The head of a handling arm carries a swinging forearm on a vertical shaft. Your part holds that shaft's bearings and is built into the head's welded box.

Heights are from the head's upper pivot. The box's bottom and top plates are 10 mm thick, with outer faces at -87 and +52 mm. Its side cheeks are 132 mm apart, centred on the shaft. The bearings are two 30210 taper rollers (50 x 90 x 21.75), opposed, with the backs of their inner rings at -82 and +39. A 60 x 90 x 10 lip seal closes the top. One cheek has a 22 mm hole at +8 for a grease gun.

With someone leaning on the gripper's handle, the forearm tips the shaft with 1.8 kN·m and hangs on it with 1.4 kN. The outer rings must not creep.

A round housing welded into both plates ties them together stiffly, so it runs the full 139 mm and ends flush with their outer faces. It is turned from S355 hollow bar, which welds well.

Across bearings 121 mm apart, 1.8 kN·m makes about 15 kN on each. An outside diameter of 110 mm leaves 10 mm of wall round the 90 mm seats and 11 mm to each cheek.

Each outer ring goes in from its own end against a central shoulder of 80 mm bore. The upper seat is 34.75 mm deep: the bearing, the 10 mm seal and 3 mm between them. The lower one is 26.75 mm deep. Both are 0.04 mm under size to grip the rings, and both are ground in line after welding, which would otherwise spoil them. One-millimetre lead-ins help pressing.

An M6 nipple thread at +8 faces the cheek's hole and feeds grease between the bearings.

The model, in FreeCAD:

```python
"""Elbow housing."""

import FreeCAD as App
import Part
from FreeCAD import Vector

LEAD_IN = 1
RING_GRIP = 0.04
BEARING_OD, BEARING_T = 90, 21.75
A3_LOW, A3_HIGH, A3_SHOULDER = -82, 39, 80
GREASE_WAY, NIPPLE_THREAD_L = 5, 8
ELBOW_NIPPLE_Z = 8
HEAD_TOP = 52
HEAD_BOTTOM = -87
ELBOW_HOUSING_D = 110
Y = Vector(0, 1, 0)


def half_section(outside, inside):
    """The section of a turned piece, from its (diameter, z) rows, each list rising in z."""
    points = [Vector(d / 2, 0, z) for d, z in outside + inside[::-1]]
    return Part.Face(Part.makePolygon(points + points[:1]))


def step(d, low, high, below=0, above=0):
    """The rows of one diameter; a chamfer is positive on a shaft and negative in a bore."""
    start = [(d - 2 * below, low), (d, low + abs(below))] if below else [(d, low)]
    return start + ([(d, high - abs(above)), (d - 2 * above, high)] if above else [(d, high)])


def grease_way(at, way, wall):
    """A nipple's thread, and the drilling from it through a housing's wall."""
    thread = Part.makeCylinder(6 / 2, NIPPLE_THREAD_L, at, way)  # M6
    drilling = Part.makeCylinder(GREASE_WAY / 2, wall + 1, at, way)
    return thread.fuse(drilling).removeSplitter()


def housing_bore(low, high):
    """Two seats for outer rings, with the shoulder between them."""
    od, first, second = BEARING_OD - RING_GRIP, A3_LOW + BEARING_T, A3_HIGH - BEARING_T
    return step(od, low, first, below=-LEAD_IN) + step(A3_SHOULDER, first, second) + step(od, second, high, above=-LEAD_IN)


ELBOW_HOUSING_OUTSIDE = step(ELBOW_HOUSING_D, HEAD_BOTTOM, HEAD_TOP, LEAD_IN, LEAD_IN)
ELBOW_HOUSING_INSIDE = housing_bore(HEAD_BOTTOM, HEAD_TOP)
ELBOW_NIPPLE = Vector(0, ELBOW_HOUSING_D / 2, ELBOW_NIPPLE_Z)

housing = half_section(ELBOW_HOUSING_OUTSIDE, ELBOW_HOUSING_INSIDE).revolve(Vector(0, 0, 0), Vector(0, 0, 1), 360)
housing = housing.cut(grease_way(ELBOW_NIPPLE, -Y, (ELBOW_HOUSING_D - A3_SHOULDER) / 2))  # between the bearings

result = housing
Part.show(result)
```
